We need the insulating carrier for the brushes and suppression parts of a 24 V motor. Current reaches 5.3 A, and a cut-out mounted on it trips at 110 °C. Make 20,000 a year; mould slides draw only along the main axes.

Zero height is the seat in the motor's housing; angles are about the shaft.
- Housing: inside radius 28.2 mm; M3 threads at radius 24.2, at 130 and 310 degrees. Two bosses 7.7 mm wide come in from the wall to radius 19.2, at 90 and 270 degrees, and rise past the seat.
- Commutator: 18 mm across, up to 13 mm high. The windings start at 17 mm.
- Brushes: 6 x 6 x 10 mm, at 0 and 180 degrees, pushed inward by springs 5 mm across and 6.5 mm long.
- Two chokes, 6 mm thick and 9 mm high, upright, 19.2 mm to either side of the shaft and 11 mm toward 270 degrees.
- A socket underneath: two 1.24 mm posts, 3.96 mm apart, at radius 19 and 235 degrees.

Heat, sparks and solder nearby call for a stiff, flame-retardant plastic: PBT-GF30 V0, moulded.

The base is a 2.2 mm disc of 27.6 mm radius, with a 21 mm hole round the commutator, slots for the housing's bosses and two 3.4 mm screw holes.

The brush boxes decide the mould. Each must guide its brush on all sides, yet come out without a slide. So the channel is open above, but only 3.3 mm wide there; two lips hold the 6 mm brush down. Blades of the core reach up through slots in the disc and form the lips' undersides. The brush has 0.15 mm of play on each side. The boxes are open toward the commutator, where spring and brush go in, and closed by a 1.6 mm wall at the outer end. They stand 10.1 mm high, well below the windings.

Two cups, 3 mm high, hold the chokes upright for gluing. The socket's posts press into 1.2 mm holes.

CAD program (build123d, mm):

```python
"""Brush holder."""

from functools import cache
from build123d import *

DRAFT, FINE_DRAFT = 1.0, 0.6
TIE_R = 23
HOLDER_SCREW_R = 24.2
HOLDER_SCREW_ANGLE = 130
LEAD_HOLE_ANGLE = 235
COMMUTATOR_D = 18
HOLDER_R, HOLDER_T, BRUSH, BRUSH_L, BRUSH_BOX_WALL = 27.6, 2.2, 6, 10, 1.6
BRUSH_SPRING_L = 6.5
CHOKES = [(19.2, -11), (-19.2, -11)]
CHOKE_D = 6
CHOKE_CUP = 3
POST_R = 19
POST_D = 1.2
SOCKET_PITCH = 3.96


def socket_posts():
    """Where the two posts of the motor's socket come up through the brush holder."""
    return [tuple(Vector(POST_R, way * SOCKET_PITCH / 2).rotate(Axis.Z, LEAD_HOLE_ANGLE))[:2] for way in (-1, 1)]


@cache
def brush_box_rooms():
    """A box's channel, which is open above, and the slots from below that leave a lip on each side."""
    inner, outer, half = COMMUTATOR_D / 2, COMMUTATOR_D / 2 + BRUSH_L + BRUSH_SPRING_L, BRUSH / 2 + 0.15
    roof = HOLDER_T + BRUSH + 0.3
    with BuildPart() as channel:
        with BuildSketch(Plane.XY.offset(HOLDER_T)):
            with PolarLocations(inner, 2):
                Rectangle(outer - inner, half, align=(Align.MIN, Align.CENTER))
        extrude(amount=BRUSH + 2 * BRUSH_BOX_WALL, taper=-FINE_DRAFT)
    with BuildPart() as slots:
        with BuildSketch(Plane.XY.offset(roof)):
            with PolarLocations(inner, 2), GridLocations(0, 1.5 * half, 1, 2):
                Rectangle(outer - inner, half / 2, align=(Align.MIN, Align.CENTER))
        extrude(amount=-roof, taper=-FINE_DRAFT)
    return channel.part, slots.part


inner, outer, half = COMMUTATOR_D / 2 + 1.5, COMMUTATOR_D / 2 + BRUSH_L + BRUSH_SPRING_L, BRUSH / 2 + 0.15
roof = HOLDER_T + BRUSH + 0.3
with BuildPart() as holder:
    with BuildSketch():
        Circle(HOLDER_R)
        Circle(inner, mode=Mode.SUBTRACT)
        with PolarLocations(TIE_R + 4, 2, start_angle=90):
            SlotCenterToCenter(8, 8.4, mode=Mode.SUBTRACT)
        with PolarLocations(HOLDER_SCREW_R, 2, start_angle=HOLDER_SCREW_ANGLE):
            Circle(1.7, mode=Mode.SUBTRACT)
        with Locations(*socket_posts()):
            Circle(POST_D / 2, mode=Mode.SUBTRACT)
    extrude(amount=HOLDER_T)
    # Cups for the two chokes
    with BuildSketch(Plane.XY.offset(HOLDER_T)):
        with Locations(*CHOKES):
            Circle(CHOKE_D / 2 + 1.3)
            Circle(CHOKE_D / 2 + 0.05, mode=Mode.SUBTRACT)
    extrude(amount=CHOKE_CUP, taper=DRAFT)
    # Two brush boxes
    with BuildSketch(Plane.XY.offset(HOLDER_T)):
        with PolarLocations(inner + 0.2, 2):
            Rectangle(outer + BRUSH_BOX_WALL - inner - 0.2, 2 * (half + BRUSH_BOX_WALL) + 0.3, align=(Align.MIN, Align.CENTER))
    extrude(amount=roof - HOLDER_T + BRUSH_BOX_WALL, taper=FINE_DRAFT)
    for room in brush_box_rooms():
        add(room, mode=Mode.SUBTRACT)

result = holder.part
```
